A child switches the toy on by pressing a knob in a 6.0 mm round hole through a 1.6 mm wall. Behind it stands a latching switch with a square plunger, 2.4 mm wide, whose top lies 0.3 mm outside the wall's inner face when off and moves in by 1.5 mm; the switch's body begins 3.5 mm inside that face. The knob must not fall out or turn, and a hard push must end on the wall and not on the switch. Indoor use, 30,000 a year.

The plunger carries the knob, so the knob needs a grip on it, a guide in the wall and a way to stay in.

I mould it in ABS. A square pocket, 0.04 mm tight and 1.8 mm deep, holds the plunger and keeps the knob from turning. The round body is 5.6 mm across, which leaves 0.2 mm all round in the hole.

A flange of 7.4 mm is too wide for the hole and keeps the knob inside. It rests 0.3 mm short of the wall, so the switch's own latch sets the position. The flange is 1.2 mm thick and stays 0.5 mm clear of the switch's body when pressed.

The top stands 1.5 mm proud, exactly the stroke. Fully pressed it is flush, and the finger then bears on the wall.

The model, in build123d:

```python
"""Button."""

from functools import cache
from build123d import *

P = 8
GAP = 0.1  # from a brick's face to its grid plane
GRIP = 0.04
RIB = 1.2
WALL = 1.6
REAR_DEEP = 2.5 * P - GAP
BOARD = (35, 39, 1.2)
BOARD_Z = 8.2
BOARD_TOP = BOARD_Z + BOARD[2]
PLUNGER = 2.4
PLUNGER_TOP = 9.2
STROKE = 1.5
BUTTON = 5.6
BUTTON_FLANGE = 7.4
BUTTON_PLAY = 0.3
BUTTON_PROUD = STROKE


def turned(*points):
    """A solid of revolution about Z from (radius, height) corners."""
    with BuildPart() as solid:
        with BuildSketch(Plane.XZ):
            Polygon(*points, align=None)
        revolve(axis=Axis.Z)
    return solid.part


@cache
def make_button():
    """Z = 0 is the top of its flange, which stays clear of the rear wall. Pressed home it lies flush, so the shell stops the finger."""
    top = BUTTON_PLAY + WALL + BUTTON_PROUD
    with BuildPart() as button:
        add(turned((0, -RIB), (BUTTON_FLANGE / 2, -RIB), (BUTTON_FLANGE / 2, 0), (BUTTON / 2, 0), (BUTTON / 2 - 0.05, top - 0.4), (BUTTON / 2 - 0.4, top), (0, top)))
        deep = BOARD_TOP + PLUNGER_TOP - (REAR_DEEP - WALL - BUTTON_PLAY) + RIB
        with Locations((0, 0, -RIB)):
            Box(PLUNGER - GRIP, PLUNGER - GRIP, 2 * deep, mode=Mode.SUBTRACT)
    return button.part


result = make_button()
```
